Under the toe of each robot foot a free roller carries the front of the toy. When the robot turns or spins, the roller is dragged sideways over the floor; it should slide without a jerk and leave no mark.

It turns on a fixed steel pin, 2.0 across, whose axis is 3.5 above the floor. The foot has a flat face at each side, 6.3 from the roller's middle. Behind the pin, a gear case begins 3.95 from its axis; ahead, the sole's edge leans: it is 3.98 away at the roller's middle and 3.65 at the foot's two faces.

At worst the toy tips forward and its whole 3.6 N rests on the two rollers. The robot rolls at 0.165 m/s on smooth floors and tables, with some dust and hair, and nobody will oil it. Quantity: 400,000 a year.

A roller that must skid sideways wants a hard, slippery surface, and one that runs dry on steel wants the same. Acetal gives both, so the roller is a single moulding with no tyre and no bush. At most it carries 1.8 N.

The axis height sets the diameter at 7. That leaves 0.45 to the gear case and at least 0.3 to the sole's edge, which comes nearest by the roller's ends. The bore is 2.1, which runs freely on the pin, with a lead-in at each end.

It is 12 long, so it has 0.3 of play to each face of the foot. The outside is very slightly barrelled, from 7 in the middle to 6.8 near the ends, and the edges are bevelled. So it touches the floor near its middle and doesn't dig in an edge as it slides; the same slope lets it leave a mould that parts there.

Hubs 3.7 across stand 0.6 proud at both ends. Only they rub on the foot, at a small radius, and the gate's stub on the sunk face stays clear.

The model, in build123d:

```python
"""Idler roller. Its hub stands proud at both ends, and keeps the gate's vestige off the foot.

It is drawn on end: its axis, level in the foot, is Z here, and its middle is the origin.
"""

from build123d import *

CLOSE = 0.1  # on the diameter, between the bore and its pin
LEAD_IN = 0.3
GATE_SINK = 0.6  # a gate lies so far under a face that seats or runs; its vestige stands 0.5 at most
ROLLER_D = 7
ROLLER_WIDE = 12
ROLLER_HUB_D = 3.7
ROLLER_PIN_D = 2

r, w, hub, hole = ROLLER_D / 2, ROLLER_WIDE / 2, ROLLER_HUB_D / 2, (ROLLER_PIN_D + CLOSE) / 2
with BuildPart() as roller:
    with BuildSketch(Plane.XZ):
        half = ((hole, w - LEAD_IN), (hole + LEAD_IN, w), (hub, w), (hub + 0.1, w - GATE_SINK), (r - 0.4, w - GATE_SINK), (r - 0.1, w - GATE_SINK - 0.3))
        Polygon(*half, (r, 0), *((x, -y) for x, y in half[::-1]), align=None)
    revolve(axis=Axis.Z)

result = roller.part
```
